Between the ceramic insulator and the copper can of a vacuum capacitor sits a ring that joins them gas-tight and centres one on the other. The ceramic's upper end is the datum: it is 88 mm across with a 75 mm bore, and has a recess of 77.6 mm diameter, 1.5 mm deep. The can comes down from above with a mouth bored to 79.6 mm, narrowing by 15° a side over 3.2 mm. Air pressure pushes the can down with about 480 N. All is brazed at 790 °C, and 1,500 rings are used a year.

The joint must be tight without cracking the ceramic as it cools. Soft oxygen-free copper yields instead, provided that it is thin, so the rim on the ceramic is only 1.2 mm thick. It covers the end face out to 88 mm, which gives the braze a wide flat land.

Below the rim, a 77.55 mm pilot enters the recess with 0.05 mm play. It is 1.3 mm long, so it stays 0.2 mm off the floor and the rim seats first. Above the rim, a 3 mm lip tapers by 15° a side to match the can, so the two centre as they meet. The bore is 75.5 mm.

I turn the ring from tube, with the lip and the bore cut in one clamping. The pilot is then cut with the ring centred by that bore on an expanding mandrel and seated on the face that takes the can, which keeps both registers true to each other.

CAD program (OpenSCAD, mm):

```openscad
// Seal ring. The beaded rim between can and ceramic, which centres the one on the other.

$fn = 360;

SLIP = 0.05;  // play of turned registers
CERAMIC_D = 88;
PILOT_D = 77.6;
PILOT_H = 1.5;
PILOT_GAP = 0.2;
RIM_T = 1.2;
RIM_R = 0.5;
RIM_BORE = 75.5;
LIP_D = 79.6;
LIP_H = 3;
FLARE_ANGLE = 15;

bore_r = RIM_BORE / 2;
rim_r = CERAMIC_D / 2;
pilot_r = (PILOT_D - SLIP) / 2;
pilot_z = -(PILOT_H - PILOT_GAP);
lip_r = (LIP_D - SLIP) / 2;
lip_top_r = lip_r - LIP_H * tan(FLARE_ANGLE);

// Half section, from the pilot up around the rim to the lip
module section() {
    polygon(concat(
        [[bore_r, pilot_z], [pilot_r, pilot_z], [pilot_r, 0], [rim_r, 0]],
        // rounded top edge of the rim
        [for (a = [0 : 5 : 90])
            [rim_r - RIM_R + RIM_R * cos(a), RIM_T - RIM_R + RIM_R * sin(a)]],
        [[lip_r, RIM_T], [lip_top_r, RIM_T + LIP_H], [bore_r, RIM_T + LIP_H]]
    ));
}

rotate_extrude() section();
```
